A small quadcopter holds its height by air pressure. Draught from the rotors, passing inside the body, would upset the reading, so the sensor needs a cover that slow pressure changes still pass.

- Datum: top of the circuit board, under the sensor's centre; z up; mm.
- Sensor: its lid stands 0.6 to 1.0 above the board, port upward. The port must stay open, and the sensor must not be pushed hard.
- Above it, the roof has a ring-shaped seat, 4.8 across outside and 2.8 inside, facing down at z 8.3.
- The piece is fitted to the roof first, and meets the sensor when the roof is lowered.
- Dry, 0 to 35 °C.
- 200,000 a year.

Open-cell foam does both jobs: it breaks the draught, yet lets the pressure through. It is bought as self-adhesive sheet and cut on a steel-rule die, the cheapest way to make a plain block.

The adhesive face goes to the roof's seat. The bare, open face comes down on the sensor, so no glue can close the port.

Over the sensor the gap is 7.3 to 7.7 mm. A thickness of 8 mm, as drawn, is squeezed by only 0.3 to 0.7 mm. Foam sheet this thick commonly varies by ±0.5 mm, so a thin piece can hang 0.2 mm clear of the sensor and let the draught in. Before it is made, the thickness must go up to 9 mm: that is squeezed by 0.8 to 2.2 mm, and soft foam (4 kPa at 40% squeeze) then presses with less than 0.15 N over its 36 mm². The block is 6 × 6 mm, so it overhangs the 4.8 mm seat by 0.6 mm on each side and forgives a slightly crooked placing. Its corners have a 0.5 mm radius.

CAD program (CadQuery, mm):

```python
"""Barometer foam. The origin is the middle of its adhesive face, on the roof's seat 8.3 above the board; z points down to the sensor."""

import cadquery as cq

BAROMETER_FOAM = (6, 6, 8)  # stuck to its seat in the shell; its bare, open face lies on the barometer and keeps the draught off it
FOAM_CORNER = 0.5


def make_foam(width, length, thickness):
    return (
        cq.Workplane("XY")
        .box(width, length, thickness, centered=(True, True, False))
        .edges("|Z")
        .fillet(FOAM_CORNER)
    )


result = make_foam(*BAROMETER_FOAM)
```
